- Takes the drive of a conveyor from a hollow-shaft worm reducer to a double chain sprocket.
- All positions run from the inner end face of the reducer's hollow shaft.
- Hollow shaft: 25 mm bore with an 8 mm keyway, from 0 to 92 mm.
- Outer bearing: 20 mm bore, inner ring from 161 to 192 mm, load centre at 173.5 mm; its set screws grip the shaft.
- Sprocket: 20 mm bore with a 6 mm keyway, from 192.5 to 224.5 mm; chain rows at 196.5 and 220.5 mm.
- A guard stands at 252 mm.
- It is fitted from the inner end, through the reducer and then the bearing.
- Worst case: 110 N m, all of it on the outer chain, which pulls 4.5 kN.
- 60 a year.

Because the shaft enters through the reducer, its diameters must fall toward the outside: a 32 mm collar, 25 mm through the reducer, then 20 mm. One turned bar gives all three. The 6 mm collar stops against the hollow shaft's end and sets the position along the axis.

The outer chain pulls 47 mm beyond the bearing's centre: 4.5 kN x 47 mm = 211 N m, or 268 MPa in 20 mm. With 70 MPa of shear from the torque this makes about 295 MPa, too much for mild steel, so I use C45, quenched and tempered, which yields at 430 MPa in this size. Merely normalised it yields at 305 MPa, only 3% above the load.

Both seats are turned 0.02 mm under size to slide in. The step from 25 to 20 mm is a 4 mm long cone just past the reducer. An 8 x 50 mm keyway sits midway in the hollow shaft and a 6 x 32 mm one under the sprocket. The shaft ends at 228.5 mm, clear of the guard.

CAD program (CadQuery, mm):

```python
"""Sprocket shaft."""

import cadquery as cq

JACK_Y = 485
SIZE_50 = dict(centres=50, long=120, foot=60, thick=87, flange=80, spigot=70, pcd=85, thread=8, neck=120, d=156, length=237, box=124)
HOLLOW_BORE = 25
HOLLOW_L = 92
COLLAR_D, COLLAR_T, SHAFT_PLAY = 32, 6, 0.02  # head of a drive shaft
BIG_KEY, SMALL_KEY = (50, 8, 7, 4), (32, 6, 6, 3.5)  # DIN 6885 A: length, width, height, depth in the shaft
TABLE_TUBE = (50, 50, 2.5)
JOURNAL = 20
JOURNAL_REAR = 586
SPROCKET_Y = 566
HANGER_T = 10
REDUCER_SPACER = (100, 3)
HANGER_Y = JACK_Y - TABLE_TUBE[0] / 2 - HANGER_T
ROLLER_GEAR_Y = HANGER_Y - REDUCER_SPACER[1] - SIZE_50["thick"] / 2
ROLLER_DRIVE_Y = ROLLER_GEAR_Y - HOLLOW_L / 2


def turned(profile):
    """Revolves a list of (diameter, z) about z."""
    return cq.Workplane("XZ").polyline([(d / 2, z) for d, z in profile]).close().revolve(360, (0, 0), (0, 1))


def keyway(key, shaft, z):
    length, width, height, depth = key
    return cq.Workplane("YZ", origin=(shaft / 2 - depth, 0, z)).slot2D(length, width, 90).extrude(height)


def sprocket_shaft_profile():
    big, small, end = HOLLOW_BORE - SHAFT_PLAY, JOURNAL - SHAFT_PLAY, JOURNAL_REAR - ROLLER_DRIVE_Y
    return [(0, -COLLAR_T), (COLLAR_D - 2, -COLLAR_T), (COLLAR_D, 1 - COLLAR_T), (COLLAR_D, 0), (big, 0), (big, HOLLOW_L + 1), (small, HOLLOW_L + 5),
            (small, end - 1), (small - 2, end), (0, end)]


result = (
    turned(sprocket_shaft_profile())
    .cut(keyway(BIG_KEY, HOLLOW_BORE, HOLLOW_L / 2))
    .cut(keyway(SMALL_KEY, JOURNAL, SPROCKET_Y - ROLLER_DRIVE_Y))
)
```
